One small conductor keeps a fuse link's striker cocked for 20 years, then lets go when fault current reaches it.

- It holds a steel rod, 2 mm across, by an eye of 0.8 mm. The rod pulls with 60 N.
- A ceramic fork supports it, and can be turned about the rod until the conductor holds it. Datum: the tips of the fork's two horns. The eye is at 7 mm, between them.
- The horns reach from 1.7 to 4 mm off the axis and have fully rounded tips of 1.15 mm radius.
- One end joins a steel socket, 8 mm across, that begins at 35 mm. The other joins a stainless rivet head, 2.8 mm across, flush with the outside of one horn at 5 mm.
- Joints should see less than the full pull.
- Normal temperature is up to 150 °C. Sand surrounds everything within an 11.8 mm bore.
- It must be threaded with the striker already cocked. 30,000 a year.

The conductor must be strong when warm, resist oxidation and heat quickly, so I choose hard-drawn nichrome. Looped through the eye, it shares the 60 N between two legs. At 0.3 mm each carries 30/0.0707 = 424 MPa. A 0.2 mm wire would carry 955 MPa, too high for a lasting load.

From the eye, each leg runs to a horn, turns round it and comes back along the outside. With friction of about 0.2, half a turn cuts the pull from 30 to some 16 N before it reaches a weld, where heat has softened the wire.

The long leg laps the steel socket by 4 mm. The short one crosses the rivet head and ends 2 mm past its centre. Total length is about 65 mm.

The wire is formed beforehand except for its short end. That stays straight for threading through the eye and is then bent over its horn. In their final place the horns block both mouths of the eye, 0.7 mm from the rod. So the fork stands a quarter turn away during threading, and is then turned back, which slides one horn into the wire's formed hook.

CAD program (build123d, mm):

```python
"""Release wire. From the housing over one horn of the bridge, through the rod's eye, and over the other horn to the terminal.

straight: the length of its short end, before that is bent over the horn."""

from math import sqrt
from build123d import *

body_l = 291.5
contact_l = 34
pin_recess = 1.5
nose_l = 4.5
housing_t = 0.8
spring_l = 54
rod_d = 2
eye_d, eye_sink, eye_inset = 0.8, 1.3, 2
insulator_t = 2
socket_l = 5.6
bridge_r = 4
bridge_l = 35
fork_w = 3.4
fork_l = 9
terminal_inset = 5
wire_d, wire_lap = 0.3, 4
end_z = body_l / 2 + contact_l
nose_z = end_z - pin_recess
insulator_z = nose_z - nose_l
spring_z = insulator_z - insulator_t - spring_l
bridge_z = spring_z - housing_t - socket_l - bridge_l
eye_z = bridge_z + fork_l - eye_inset  # the rod's eye, 7 from the horns' tips
horn_r, bight_r, leg_r = (bridge_r - fork_w / 2) / 2, (fork_w - wire_d) / 2, bridge_r + wire_d / 2
bight_z = eye_z - eye_d / 2 - sqrt((bight_r - wire_d / 2) ** 2 - ((rod_d - eye_sink + eye_d) / 2) ** 2)
straight = None

bight = bight_z - bridge_z
with BuildPart() as wire:
    with BuildLine(Plane.XZ):
        Line((-leg_r, bridge_l + wire_lap), (-leg_r, horn_r))
        CenterArc((horn_r - bridge_r, horn_r), horn_r + wire_d / 2, 180, 180)
        Line((-bight_r, horn_r), (-bight_r, bight))
        CenterArc((0, bight), bight_r, 0, 180)
        Line((bight_r, bight), (bight_r, horn_r - (straight or 0)))
        if straight is None:
            CenterArc((bridge_r - horn_r, horn_r), horn_r + wire_d / 2, 180, 180)
            Line((leg_r, horn_r), (leg_r, terminal_inset + wire_lap / 2))
    with BuildSketch(Plane.XY.offset(bridge_l + wire_lap)), Locations((-leg_r, 0)):
        Circle(wire_d / 2)
    sweep()

result = wire.part
```
